- The window of a wafer-cleaning head: it passes 925 kHz sound from a ceramic soldered on top, at about 200 °C, into a liquid film below.
- Datum: centreline on the top face, y toward the wide end (mm).
- Cap above: wedge 18 wide at y 0, 30° between flanks, from y -4.5 to a 160 radius. It grows 0.35 in length from 15 to 60 °C.
- Ceramic: a 26° sector of radius 150 about (0, 1.5), plus 1 all round.
- Seven clips, 25 long, press it up against a seal, with up to 90 N each. Their webs are 1.8 thick; their toes lie 2 to 3.5 below the top and reach 3.8 in. Centres: 24, 75 and 126 along each flank, and mid-end.
- The seal's groove is 2 wide, and starts 3 in from the cap's flanks and wide end and 1 in from its tip. Inside it two sprung ground buttons, 2 across, press on the top at (±28, 108).
- Wafer, 300 across, centred under (0, 1.5), 0.5 to 3.5 below. Chuck pins stand 2 above it from radius 150 outward.
- Dilute ammonia and peroxide; no metal may be wetted. 120 a year.

Sapphire resists the liquid and conducts heat well. With its c axis through the thickness, half a wavelength is 11,100 / (2 x 925,000) = 6.0 mm, so little sound is reflected. The blank is sawn, diamond-ground, lapped to thickness and polished below; the top is silvered for the solder.

The outline follows the cap. Seven open notches leave lips 2 mm thick for the clips' toes. They are 25.6 mm long, 0.3 more than the clip at each end, so the cap can grow without straining the crystal. Inside corners have 0.5 mm radii, because sapphire cracks from sharp ones. The upper edges are broken by 0.2 mm and the lower edge is rounded to 1.5 mm along flanks and tip. The outside edges that the notches and the step leave below the top are broken by 0.2 mm too, because sharp ones could shed chips onto the wafer.

Beyond radius 149.5 mm the face steps up 2.5 mm. At the smallest gap that puts it 3 mm over the wafer, 1 mm clear of the pins. With the step's broken edge, the last 0.7 mm of wafer radius therefore lies under sapphire that isn't tuned.

The part in FreeCAD (millimetres):

```python
"""Resonator. The origin lies in its lower face, 6 below the brief's datum. Its top is silvered inside the seal; the strip beside the ceramic takes the ground buttons"""

import FreeCAD as App
import Part
from FreeCAD import Vector
from math import radians, tan

WAFER_Y = 1.5
TIP_Y, HALF, SIDE_ANGLE, TIP_R = -4.5, 9, 15, 5
RIM_R, RIM_CORNER_R = 160, 10
RESONATOR_T, RESONATOR_EDGE_R = 6, 1.5
EDGE_BREAK, ROOT_R = 0.2, 0.5  # the sapphire's sharp outside edges and its inside corners
STEP_R, STEP_H = 149.5, 2.5  # from 0.5 inside the wafer's edge the face steps up, to clear the chuck's edge pins
CLIP_MIDDLE, CLIP_PITCH = 75, 51  # along the flank
CLIP_L = 25
CLIP_T = 3.8
RESONATOR_LIP = 2
NOTCH, END_PLAY = 2, 0.3  # the room for a clip's web, and at its ends
X, Z = Vector(1, 0, 0), Vector(0, 0, 1)
CLIP_SIDES = [*((App.Placement(Vector(way * HALF, 0, 0), App.Rotation(Z, -way * SIDE_ANGLE))
                 * App.Placement(Vector(0, CLIP_MIDDLE, 0), App.Rotation(Z, way * 90) * App.Rotation(X, 90)),
                 (-CLIP_PITCH, 0, CLIP_PITCH)) for way in (-1, 1)),
              (App.Placement(Vector(0, RIM_R, 0), App.Rotation(Z, 180) * App.Rotation(X, 90)), (0,))]
CLIPS = [side * App.Placement(Vector(x, 0, 0), App.Rotation()) for side, places in CLIP_SIDES for x in places]


def taper(y0, y1, half, angle):
    """The corners of a symmetric trapezium."""
    w0, w1 = (half + y * tan(radians(angle)) for y in (y0, y1))
    return [Vector(-w0, y0, 0), Vector(w0, y0, 0), Vector(w1, y1, 0), Vector(-w1, y1, 0)]


def sector(tip_y, half, angle, radius, tip_r, corner_r, thickness):
    def uprights(shape):
        edges = [e for e in shape.Edges if e.BoundBox.ZLength > thickness / 2]
        return sorted(edges, key=lambda e: e.CenterOfMass.y)

    corners = taper(tip_y, radius + 1, half, angle)
    s = Part.Face(Part.makePolygon(corners + corners[:1])).extrude(Vector(0, 0, thickness))
    s = s.common(Part.makeCylinder(radius, thickness))
    s = s.makeFillet(corner_r, uprights(s)[-2:])
    return s.makeFillet(tip_r, uprights(s)[:2])


def at_mouth(e):
    """Whether an edge rises at an end of a notch, where it opens in the side."""
    places = [at.inverse().multVec(e.CenterOfMass) for at in CLIPS]
    return e.BoundBox.ZLength > EDGE_BREAK and any(abs(abs(q.x) - CLIP_L / 2 - END_PLAY) < 0.01 and q.z > -NOTCH / 2
                                                   for q in places)


length = CLIP_L + 2 * END_PLAY
depth = CLIP_T + END_PLAY
notch = Part.makeBox(length, RESONATOR_T, 2 * depth, Vector(-length / 2, -RESONATOR_LIP - RESONATOR_T, -depth))
notch = notch.makeFillet(ROOT_R, notch.Edges)

web = Part.makeBox(length, 2 * RESONATOR_T, 2 * NOTCH, Vector(-length / 2, -RESONATOR_T, -NOTCH))
web = web.makeFillet(ROOT_R, [e for e in web.Edges if e.BoundBox.YLength > RESONATOR_T])

# Breaks the lip's lower edge; its round ends run out where that edge fades into the notch's end
bevel = Part.makeBox(length - EDGE_BREAK, NOTCH, NOTCH, Vector((EDGE_BREAK - length) / 2, -NOTCH / 2, 0))
bevel = bevel.makeFillet(ROOT_R, bevel.Edges)
lip_edge = App.Placement(Vector(0, EDGE_BREAK / 2 - RESONATOR_LIP, -NOTCH - EDGE_BREAK / 2), App.Rotation(X, 45))

p = sector(TIP_Y, HALF, SIDE_ANGLE, RIM_R, TIP_R, RIM_CORNER_R, RESONATOR_T)
p = p.makeFillet(RESONATOR_EDGE_R, [e for e in p.Edges if e.CenterOfMass.z < 0.01])

top = App.Placement(Vector(0, 0, RESONATOR_T), App.Rotation())
p = p.cut([tool.transformed((top * at).toMatrix()) for at in CLIPS for tool in (web, notch)]).removeSplitter()
p = p.cut([bevel.transformed((top * at * lip_edge).toMatrix()) for at in CLIPS])

base = Vector(0, WAFER_Y, -STEP_H)
step = Part.makeCylinder(RIM_R, 2 * STEP_H, base).cut(Part.makeCylinder(STEP_R, 2 * STEP_H, base))
step = step.makeFillet(ROOT_R, [e for e in step.Edges if isinstance(e.Curve, Part.Circle)
                                and e.Curve.Radius < STEP_R + 1 and e.CenterOfMass.z > 0])
p = p.cut(step).removeSplitter()

# A chamfer runs on along smooth joins: from a mouth round the notch's lower edge, and from the wide end round the step
p = p.makeChamfer(EDGE_BREAK, [e for e in p.Edges if at_mouth(e)])
p = p.makeChamfer(EDGE_BREAK, [e for e in p.Edges if e.CenterOfMass.z > RESONATOR_T - 0.01
                               or (abs(e.CenterOfMass.z - STEP_H) < 0.01
                                   and e.CenterOfMass.y > WAFER_Y + STEP_R + ROOT_R)])

result = p
Part.show(result)
```
